The front corners of a robot's body glow. We need the piece that spreads the light, one for the left corner and one for the right, 400 a year in all.

Datum: the middle of the body's plan, front toward −y. At the left corner the outline runs straight at x 286, turns with R75 and goes into a front bowed at R1500 that reaches y −385 in the middle. A notch in the covers follows the outline from x 137 round to y −242, and its ends are round, R7. It is 18 mm high and 14 deep, measured inward from the outline. An LED strip, 8 mm high and 2 thick, is bonded to the piece's inner face and must fit in the notch too.

The light should look even, and the piece shouldn't rub along walls. Indoor use.

Opal acrylic, 5 mm thick, spreads the LEDs' points into a band. They lie right against it, so this works only with LEDs 5 mm apart or closer, at least 200 to the metre. A strip 17.5 mm high is laser cut and bent hot over a form. That leaves 0.5 mm of play in the height of the notch. At the full 18 mm there would be none, and a strip cut slightly too high would keep the covers from closing.

The outer face lies 4 mm inside the outline, so the covers touch a wall first. The inner face is then 9 mm in, which leaves 5 mm of notch for the 2 mm LED strip. The piece runs from x 140 round to y −245, about 2 mm clear of the notch's round ends.

There is one bend, 83° with R71 outside, concentric with the body's corner. I leave the front leg straight. Over its 80 mm the bow departs from a line by only 80² / (8 × 1,496) = 0.5 mm, which nobody sees, and the form stays simple.

The strip is the same above and below its middle, so one shape, turned over, fits the other corner.

The model, in FreeCAD:

```python
"""Front diffuser."""

import math
import FreeCAD as App
import Part
from FreeCAD import Vector

LENGTH = 770
WIDTH = 572
CORNER_R, BOW_R = 75, 1500
BOW_Y = BOW_R - LENGTH / 2
CORNER_X = WIDTH / 2 - CORNER_R
BOW_ANGLE = math.degrees(math.asin(CORNER_X / (BOW_R - CORNER_R)))
BOW_HALF = BOW_R * math.sin(math.radians(BOW_ANGLE))
LIGHT_X = 140
LIGHT_Y = 245
LIGHT_H = 17.5  # 0.5 of play in the notch
LIGHT_INSET = 4
DIFFUSER_T = 5


def strip(start, corner, end, r, t):
    """The section of bent sheet that lies to the left of the points."""
    a, b = (corner - start).normalize(), (end - corner).normalize()
    left_a, left_b = Vector(-a.y, a.x, 0), Vector(-b.y, b.x, 0)
    middle = (left_a + left_b).normalize()
    centre = corner + (b - a) * (r / a.cross(b).z)
    outer = [centre - v * r for v in (left_a, middle, left_b)]
    inner = [centre - v * (r - t) for v in (left_b, middle, left_a)]
    start_in, end_in = start + left_a * t, end + left_b * t
    curves = [
        Part.LineSegment(start, outer[0]),
        Part.Arc(*outer),
        Part.LineSegment(outer[2], end),
        Part.LineSegment(end, end_in),
        Part.LineSegment(end_in, inner[0]),
        Part.Arc(*inner),
        Part.LineSegment(inner[2], start_in),
        Part.LineSegment(start_in, start),
    ]
    return Part.Face(Part.Wire([c.toShape() for c in curves]))


def bow_y(x, inset):
    return BOW_Y - math.sqrt((BOW_R - inset) ** 2 - x * x)


def light_line(inset):
    """The line of a left corner light, running so that the inside lies to its left."""
    x, r = WIDTH / 2 - inset, CORNER_R - inset
    y = bow_y(LIGHT_X, inset)
    slope = (bow_y(BOW_HALF, inset) - y) / (BOW_HALF - LIGHT_X)
    return Vector(LIGHT_X, y, 0), Vector(x, y + slope * (x - LIGHT_X), 0), Vector(x, -LIGHT_Y, 0), r


section = strip(*light_line(LIGHT_INSET), DIFFUSER_T)
section.translate(Vector(0, 0, -LIGHT_H / 2))
diffuser = section.extrude(Vector(0, 0, LIGHT_H))

result = diffuser
Part.show(result)
```
